A CF160 vacuum port has to accept a mate whose bolt holes lie at any angle, and this loose part pulls the port's sealing insert against that mate. It slides and turns on a tube of 150 ± 0.2 mm; measured from the mating plane, the insert's rim is 171.2 mm across near the front, and its flat back, from 153.5 to 168.6 mm across, lies 15 mm behind. The mate is 203 mm across with twenty M8 bolts on 181 mm, cut for 22 mm of grip on this side, and the seal takes 183 kN; the port is baked at 250 °C, the rim of the copper gasket, 171.2 mm across and 2.1 mm thick, must be open to test helium, and 100 are needed a year.

The mate sets the outline: 203 mm across, 22 mm thick, twenty 8.4 mm holes on 181 mm. Inside, a 171.4 mm recess runs 15 mm deep and turns freely on the insert's rim. In front of the insert the same wall centres the gasket.

What remains behind is a 7 mm rib that pulls on the insert's back. Its shear at the recess wall is 183 kN / (π × 171.4 × 7) = 49 MPa, which 304L bears. The bore is 151.5 mm, so the ring still slides on the largest tube with 0.65 mm a side. A 0.2 mm chamfer at the recess mouth helps it find the insert.

It is turned in two chuckings, then drilled and grooved on the mill. Two radial grooves in the face, 1.5 mm wide and 1.2 deep, let helium in to the gasket. The rim has a fine groove, 0.9 mm wide.

The part in FreeCAD (millimetres):

```python
"""Bolt ring."""

import FreeCAD as App
import Part
from FreeCAD import Vector

TUBE_D = 150
FLANGE_D = 203
FLANGE_T = 22
BOLTS = 20
BOLT_CIRCLE = 181
FIRST_HOLE = 180 / BOLTS  # the holes straddle the centre planes
BOLT_HOLE = 8.4
HOLE_CHAMFER = 0.2
RECESS_D = 171.4
MOUTH_CHAMFER = 1.5
CHAMFER = 0.5
LEAK_W, LEAK_DEPTH = 1.5, 1.2  # helium test grooves
RIM_GROOVE_W, RIM_GROOVE_DEPTH = 0.9, 0.4  # round the rim, at mid-thickness
INSERT_BACK = 15  # the ring's rib bears here
RING_BORE = TUBE_D + 1.5  # turns freely on the tube, with 0.75 a side
RECESS_CHAMFER = 0.2


def bolt_flange(inside, lead_in=0, rim_groove=False):
    """A CF160 flange round an inner profile that runs from the back to the foot of the recess wall; its face is z = 0."""
    recess_r, rim_r = RECESS_D / 2, FLANGE_D / 2

    if lead_in:
        section = [(recess_r, -lead_in), (recess_r + lead_in, 0)]
    else:
        section = [(recess_r, 0)]
    section += [(rim_r - CHAMFER, 0), (rim_r, -CHAMFER)]
    if rim_groove:
        top = (-FLANGE_T + RIM_GROOVE_W) / 2
        bottom = top - RIM_GROOVE_W
        section += [(rim_r, top), (rim_r - RIM_GROOVE_DEPTH, top),
                    (rim_r - RIM_GROOVE_DEPTH, bottom), (rim_r, bottom)]
    section += [(rim_r, CHAMFER - FLANGE_T), (rim_r - CHAMFER, -FLANGE_T), *inside]

    points = [Vector(x, 0, z) for x, z in section]
    profile = Part.Face(Part.makePolygon(points + points[:1]))
    flange = profile.revolve(Vector(0, 0, 0), Vector(0, 0, 1), 360)

    hole = Part.makeCylinder(BOLT_HOLE / 2, FLANGE_T + 2, Vector(BOLT_CIRCLE / 2, 0, -FLANGE_T - 1))
    flange = flange.cut([hole.rotated(Vector(0, 0, 0), Vector(0, 0, 1), FIRST_HOLE + i * 360 / BOLTS)
                         for i in range(BOLTS)])
    hole_edges = [e for e in flange.Edges
                  if isinstance(e.Curve, Part.Circle) and abs(e.Curve.Radius - BOLT_HOLE / 2) < 1e-6]
    flange = flange.makeChamfer(HOLE_CHAMFER, hole_edges)

    # one bar across the open recess cuts both grooves
    leak = Part.makeBox(FLANGE_D + 2, LEAK_W, LEAK_DEPTH + 1, Vector(-rim_r - 1, -LEAK_W / 2, -LEAK_DEPTH))
    return flange.cut(leak)


rib = [(RING_BORE / 2 + MOUTH_CHAMFER, -FLANGE_T), (RING_BORE / 2, MOUTH_CHAMFER - FLANGE_T),
       (RING_BORE / 2, -INSERT_BACK), (RECESS_D / 2, -INSERT_BACK)]

result = bolt_flange(rib, lead_in=RECESS_CHAMFER, rim_groove=True)
Part.show(result)
```
